Between the greased gears and the dry motor we need a wall that also carries the rotor's front bearing. Distances run rearward from the face that backs the last thrust washer (69.7 mm across, 0.8 mm thick).

- Ring gear: its teeth, 70 mm over the tips, centre the washer and end at 1.3 mm. Behind them is a 76 mm bore to 9 mm, where the ring ends at 81.9 mm outside. Three M3 screws come radially through the ring at 4.3 mm, 120 degrees apart.
- Housing: 82 mm bore, to be sealed with a 78 x 2 O-ring; a step stands at 14.5 mm.
- Rotor: a 14.6 mm pinion passes through from behind. Its lip seal is 24 x 5 mm, from 8.9 mm; its bearing is 28 x 7 mm, from 14.4 mm.
- Motor: windings begin at 14.8 mm outside 46 mm diameter, and the spinning rotor at 22.4 mm.

Loads are light: 35 N along the axis. Quantity: 2,000 a year.

Loads are small but the bearing must run true to the ring gear, so I turn the plate from 6061 bar, with spigot, rim, seal seat and bearing seat in one set-up.

A 75.96 mm spigot centres it in the ring and carries the three M3 threads. They are 7 mm deep in blind holes of 9 mm, so grease cannot pass. In front of the spigot a 69 mm nose enters the tooth bore by 1.3 mm and backs the washer where the teeth still centre it.

The rim is 81.9 mm across and 5 mm thick. It holds a 2.7 mm O-ring groove and ends at 14 mm, short of the housing's step and the windings. Only the bearing needs more length, so a 35 mm boss runs on to 21.4 mm inside the windings, with 3.5 mm of wall round the 28 mm seat. An 18 mm hole passes the pinion. The seal sits directly in front of the bearing and keeps the grease on the gear side.

The part in build123d (millimetres):

```python
"""Intermediate plate. Screwed into the ring gear, it shuts the stages in and carries the rotor's front bearing."""

from collections import namedtuple
from math import radians, tan
from build123d import *

SLIP = 0.04  # off a spigot's diameter
EDGE = 0.3
LEAD_IN = 0.5
AIR = 0.2  # between faces that must not seat
DRILL_POINT, JIG_POINT = 140, 118  # carbide drills, and those of the drill jigs
Thread = namedtuple("Thread", "d pitch core clear")
M3 = Thread(3, 0.5, 2.5, 3.4)
Ring = namedtuple("Ring", "bore outside width")
Groove = namedtuple("Groove", "floor mouth z width")  # diameters of floor and mouth, front flank
PILOT_H = 6
GEAR_BORE = 82
INSERT_D = GEAR_BORE - 0.1  # hub, ring gear and plate; the play takes the ring's growth on the hub's teeth
SHAFT_D = 24
OUTPUT_SEAL, SEAL_SUNK = Ring(SHAFT_D, 47, 7), 0.5  # DIN 3760; the bearings pass over its track without touching
OUTPUT_BEARING, BEARING_SPAN = Ring(25, 47, 12), 25  # two 6005: the front one locates, the rear one floats
LIP_T = 2.5
SPIGOT_D = 76
HUB_Z = OUTPUT_SEAL.width + SEAL_SUNK - PILOT_H
BEARING_Z = HUB_Z + LIP_T
HUB_END_Z = BEARING_Z + BEARING_SPAN + OUTPUT_BEARING.width
BODY_GROOVE_D, BODY_GROOVE_W = 78.9, 2.7
RING_TIP_D = 70
Stage = namedtuple("Stage", "sun planet count width pin pin_l cage")
FIRST = Stage(12, 30, 3, 8, 8, 14, Ring(8, 11, 7.8))
SECOND = Stage(12, 30, 3, 10, 8, 16, Ring(8, 11, 9.8))
THIRD = Stage(24, 24, 3, 14, 10, 20, Ring(10, 13, 12.8))
FOURTH = Stage(24, 24, 4, 28, 10, 40, Ring(10, 13, 12.8))
FLOAT = 0.1  # at each face of a planet
SUN_SHORT = 0.5  # off a sun's nose: the thrust washers stop the floating stages before it touches
CARRIER_T = 6
OUTPUT_CARRIER_T = 7
CHEEK_T = 5
LAND_H = 1.2
WASHER = Ring(31, RING_TIP_D - 0.3, 0.8)  # the ring gear's tips centre it wherever the stages float; its bore clears the bosses on the planet carriers
HUB_GAP = 0.5
POST_H = FOURTH.width + 2 * FLOAT + LAND_H
CARRIER_Z = {FOURTH: HUB_END_Z + HUB_GAP}
CHEEK_Z = CARRIER_Z[FOURTH] + OUTPUT_CARRIER_T + POST_H - LAND_H
CARRIER_Z[THIRD] = CHEEK_Z + CHEEK_T + FLOAT + WASHER.width
CARRIER_Z[SECOND] = CARRIER_Z[THIRD] + CARRIER_T + THIRD.width + 2 * FLOAT + WASHER.width
CARRIER_Z[FIRST] = CARRIER_Z[SECOND] + CARRIER_T + SECOND.width + 2 * FLOAT + WASHER.width
PLATE_Z = CARRIER_Z[FIRST] + CARRIER_T + FIRST.width + 2 * FLOAT + WASHER.width
PLANET_Z = {s: z + (OUTPUT_CARRIER_T if s == FOURTH else CARRIER_T) + FLOAT for s, z in CARRIER_Z.items()}
PLATE_NOSE_D, PLATE_NOSE_L, PLATE_SHOULDER, PLATE_T, PLATE_BOSS_D, PLATE_HOLE = 69, 1.5, 9, 14, 35, 18
PLATE_SCREW_ANGLES = (30, 150, 270)
PLATE_SCREW_AT = 4.3
PLATE_THREAD = 7
PLATE_DRILL = 9
INPUT_SEAL = Ring(15, 24, 5)
FRONT_BEARING = Ring(15, 28, 7)
PINION_L = 8
NECK_L = 9
PINION_Z = PLANET_Z[FIRST] + FLOAT + SUN_SHORT
INPUT_SEAL_Z = PINION_Z + PINION_L + NECK_L + AIR
FRONT_BEARING_Z = INPUT_SEAL_Z + INPUT_SEAL.width + 0.5
COLLAR_Z = FRONT_BEARING_Z + FRONT_BEARING.width
PLATE_GROOVE = Groove(BODY_GROOVE_D, INSERT_D, PLATE_SHOULDER + 1, BODY_GROOVE_W)


def chamfered(corners):
    """A turned section as (radius, z) points."""
    plain = [Vector(c[0] / 2, c[1]) for c in corners]
    points = []
    for i, corner in enumerate(corners):
        here, neighbours = plain[i], (plain[i - 1], plain[(i + 1) % len(plain)])
        points += [here + (n - here).normalized() * corner[2] for n in neighbours] if len(corner) > 2 else [here]
    return [(p.X, p.Y) for p in points]


def half_section(corners):
    with BuildSketch(Plane.XZ) as section:
        with BuildLine():
            Polyline(*chamfered(corners), close=True)
        make_face()
    return section.sketch


def groove_section(groove):
    beyond = groove.mouth + (0.4 if groove.mouth > groove.floor else -0.4)
    return half_section([(groove.floor, groove.z), (beyond, groove.z), (beyond, groove.z + groove.width), (groove.floor, groove.z + groove.width)])


def point_length(d, point=DRILL_POINT):
    return d / 2 / tan(radians(point / 2))


def blind_hole(d, depth, core=None, drilled=None, point=DRILL_POINT):
    """A hole that runs along +z from the origin and ends in the drill's point; a tapped one has its core hole below the thread."""
    steps = [(d, 0), (d, depth)] + ([(core, depth), (core, drilled)] if core else [])
    with BuildPart() as hole:
        revolve(half_section([(0, 0), *steps, (0, steps[-1][1] + point_length(steps[-1][0], point))]), Axis.Z)
    return hole.part


def radial(angle, r, z):
    """A place at radius r whose z points at the axis."""
    return Rot(Z=angle) * Pos(r, 0, z) * Rot(Y=-90)


PLATE_L, PLATE_SEAL_STEP, PLATE_BEARING_STEP = (z - PLATE_Z for z in (COLLAR_Z, INPUT_SEAL_Z, FRONT_BEARING_Z))
PLATE_SECTION = [(PLATE_HOLE, 0, EDGE), (PLATE_NOSE_D, 0, EDGE), (PLATE_NOSE_D, PLATE_NOSE_L), (SPIGOT_D - SLIP, PLATE_NOSE_L, LEAD_IN), (SPIGOT_D - SLIP, PLATE_SHOULDER),
                 (INSERT_D, PLATE_SHOULDER, EDGE), (INSERT_D, PLATE_T, LEAD_IN), (PLATE_BOSS_D, PLATE_T, 1), (PLATE_BOSS_D, PLATE_L, LEAD_IN),
                 (FRONT_BEARING.outside, PLATE_L, LEAD_IN), (FRONT_BEARING.outside, PLATE_BEARING_STEP),
                 (INPUT_SEAL.outside, PLATE_BEARING_STEP, EDGE), (INPUT_SEAL.outside, PLATE_SEAL_STEP), (PLATE_HOLE, PLATE_SEAL_STEP)]

with BuildPart() as plate:
    revolve(half_section(PLATE_SECTION), Axis.Z)
    revolve(groove_section(PLATE_GROOVE), Axis.Z, mode=Mode.SUBTRACT)
    with Locations(*[radial(a, SPIGOT_D / 2, PLATE_SCREW_AT) for a in PLATE_SCREW_ANGLES]):
        add(blind_hole(M3.d, PLATE_THREAD, M3.core, PLATE_DRILL, JIG_POINT), mode=Mode.SUBTRACT)

result = plate.part
```
